Five magnet blocks hold a robot's drive unit to a steel wall and need a carrier that keeps out water and grit; 100 are wanted a year. The blocks are 114 across and 32 along, 37, 40, 40, 36 and 32 high from the front, with 0.2 joints, centred 23 behind the axle and with their backs 48 above a flat wall. The carrier hangs under a steel plate 48.5 above the wall, 124 wide, from 73 ahead of the axle to 120 behind it, with M5 threads at ±32 across and 6 mm dowels at 0, both 67 ahead and 113 behind; a cover sheet comes down in front of the plate, with screw heads out to 77 ahead, and the carrier's nose lies under them; the magnets pull 4.6 kN to the wall and also pull hard on the plate during fitting by hand, and on hollow or round walls of 3 m radius the unit pitches about its axle, 150 above the wall, up to 7° when it drives straight round and 8° aslant, without the carrier touching.

Steel would short-circuit the magnets, so the tray is 6061, milled from both sides of a block. Its floor is only 1.5 mm, since every millimetre there costs pull. Where a corner relief comes near the bevelled edge of a step, only 0.7 mm is left; a bevel of 2 mm instead of 3 would leave 1.4.

The underside follows the blocks in steps, 9.5, 6.5, 10.5 and 14.5 mm above a flat wall from front to rear. When the unit pitches 7° on a round wall, the rear edge of the lowest step, 41 mm behind the axle, dips 5.0 mm, while the swing about the axle lifts it 1.1. About 2.6 mm stays free. Tighter is a hollow wall taken aslant, at 8°: the front edge of the first step, 59 mm ahead of the axle, dips 8.2 mm and is lifted 1.4, while the wall stands 0.7 higher under its corner than under the wheels. About 2 mm stays free there.

Lugs 18 thick at both ends take four counterbored M5 screws, at 1,150 N each if they carry all the pull. Four M8 threads beside them take jacking screws, which let the tray down on the plate and lift it off again, while the dowels guide it. The pockets have round corner reliefs, because a cutter leaves no square corner for a block.

The model, in build123d:

```python
"""Magnet tray. The origin is the middle of the axle, 150 above the wall; x runs across, y rearward and z away from the wall."""

from math import radians, tan
from build123d import *

WHEEL_D = 300
CLEARANCE = {3: 3.4, 4: 4.5, 5: 5.5, 6: 6.6, 8: 9}
COUNTERBORE = {4: 7.5, 5: 9.5, 6: 11, 8: 14}
DRILL_POINT = 140
AIR_GAP, MAGNET_H, MAGNET_JOINT, MAGNET_FLOOR, YOKE_Z = 8, 40, 0.2, 1.5, 48.5
POD_MAGNETS, MAGNET_Y, MAGNET_STEP = ((37, 40, 40, 36, 32), 114, 32), 23, 3              # heights from the front, length, width
YOKE_W = 124
YOKE_REAR = 120
YOKE_BOTTOM = YOKE_Z - WHEEL_D / 2
TRAY_H = YOKE_Z - AIR_GAP + MAGNET_FLOOR
TRAY_NOSE, TRAY_LUG_T, TRAY_WALL = -82, 18, 4.5
TRAY_LUGS_Y, TRAY_SUNK, TRAY_DOWEL = (-67, 113), 8, (6, 30)
TRAY_DOWELS, TRAY_SCREWS, TRAY_JACKS = ([(x, y) for x in row for y in TRAY_LUGS_Y] for row in ((0,), (-32, 32), (-48, 48)))
X, Y, Z = Vector(1, 0, 0), Vector(0, 1, 0), Vector(0, 0, 1)


def facing(at, z, x=None):
    """A place at `at` whose z points along z."""
    z = Vector(z)
    return Location(Plane(at, x_dir=x or (Y if abs(z.X) > 0.99 else X - z * z.dot(X)), z_dir=z))


def spots(way, level, points):
    """Places on the face that looks along `way`; each point gives the two other coordinates."""
    k = [abs(c) for c in way].index(1)
    return [facing((*p[:k], level, *p[k:]), way) for p in points]


def outline(points, plane=Plane.XY):
    """A closed outline; a third number rounds that corner."""
    with BuildSketch(plane) as sketch:
        with BuildLine():
            Polyline(*[p[:2] for p in points], close=True)
        make_face()
        for p in points:
            if len(p) > 2:
                fillet(sketch.vertices().sort_by_distance(p[:2])[0], p[2])
    return sketch.sketch


def half_section(points):
    """Half the section of a round piece, from (diameter, z); a third number chamfers that corner."""
    flat, corners = [Vector(p[0] / 2, p[1]) for p in points], []
    for k, p in enumerate(points):
        if len(p) > 2:
            corners += [flat[k] + (flat[n % len(flat)] - flat[k]).normalized() * p[2] for n in (k - 1, k + 1)]
        else:
            corners.append(flat[k])
    return outline([(c.X, c.Y) for c in corners], Plane.XZ)


def rectangle(x0, x1, y0, y1, plane=Plane.XY, r=0):
    return outline([(x, y, r) if r else (x, y) for x, y in ((x0, y0), (x1, y0), (x1, y1), (x0, y1))], plane)


def level(z):
    return Plane.XY.offset(z)


def sink(places, steps):
    with BuildPart(mode=Mode.PRIVATE) as tool:
        revolve(half_section([(0, 0), *[(d, -depth) for d, depth in steps]]), Axis.Z)
    with Locations(*places):
        add(tool.part, mode=Mode.SUBTRACT)


def tip(d):
    return d / 2 / tan(radians(DRILL_POINT / 2))


def drill(places, d, depth, blind=False):
    sink(places, [(d, 0), (d, depth), (0, depth + blind * tip(d))])


def tap_through(places, m, depth):
    drill(places, m, depth)


def counterbore(places, m, sunk, depth):
    sink(places, [(COUNTERBORE[m], 0), (COUNTERBORE[m], sunk), (CLEARANCE[m], sunk), (CLEARANCE[m], depth), (0, depth)])


def magnet_row(heights, _, width):
    """The middle of each block, along y."""
    return [(k - (len(heights) - 1) / 2) * (width + MAGNET_JOINT) for k in range(len(heights))]


def magnet_pockets(heights, length, width):
    """From, to and depth of the pocket for each height of block."""
    row, half = magnet_row(heights, length, width), width / 2 + MAGNET_JOINT
    return [(min(ys) - half, max(ys) + half, TRAY_H - MAGNET_FLOOR - MAGNET_H + h)
            for h in sorted(set(heights)) for ys in [[y for y, other in zip(row, heights) if other >= h]]]


def cut_pockets(magnets, y, top):
    """They have reliefs for the blocks' corners."""
    w = magnets[1] + 0.6
    for start, end, depth in magnet_pockets(*magnets):
        with BuildSketch(level(top), mode=Mode.PRIVATE) as pocket:
            with Locations((0, y + (start + end) / 2)):
                Rectangle(w, end - start)
                with GridLocations(w - 7, end - start - 7, 2, 2):
                    Circle(5.5)
        extrude(pocket.sketch, -depth, mode=Mode.SUBTRACT)


TRAY_STEPS = [(MAGNET_Y + start - TRAY_WALL, MAGNET_Y + end + TRAY_WALL, depth + MAGNET_FLOOR) for start, end, depth in magnet_pockets(*POD_MAGNETS)]

# Its nose runs on under the cover sheet in front of the steel plate. It passes 6.5 over a flat wall, clear of weld seams. Its magnets are potted in a jig, and it goes on last:
# two dowels guide it, and four M8 jacking screws in its lugs let it down on the steel plate, the yoke, and lift it off again
lug = YOKE_BOTTOM - TRAY_LUG_T
with BuildPart() as part:
    extrude(rectangle(-YOKE_W / 2, YOKE_W / 2, TRAY_NOSE, YOKE_REAR, level(YOKE_BOTTOM), 2), TRAY_LUG_T, dir=-Z)
    for start, end, h in TRAY_STEPS:
        sole = YOKE_BOTTOM - h
        extrude(outline([(start, lug), (start, sole + MAGNET_STEP), (start + MAGNET_STEP, sole), (end - MAGNET_STEP, sole), (end, sole + MAGNET_STEP), (end, lug)], Plane.YZ),
                YOKE_W / 2, both=True)
    cut_pockets(POD_MAGNETS, MAGNET_Y, YOKE_BOTTOM)
    counterbore(spots(-Z, lug, TRAY_SCREWS), 5, TRAY_SUNK, TRAY_LUG_T)
    tap_through(spots(-Z, lug, TRAY_JACKS), 8, TRAY_LUG_T)
    drill(spots(-Z, lug, TRAY_DOWELS), TRAY_DOWEL[0] + 0.2, TRAY_LUG_T)

result = part.part
```
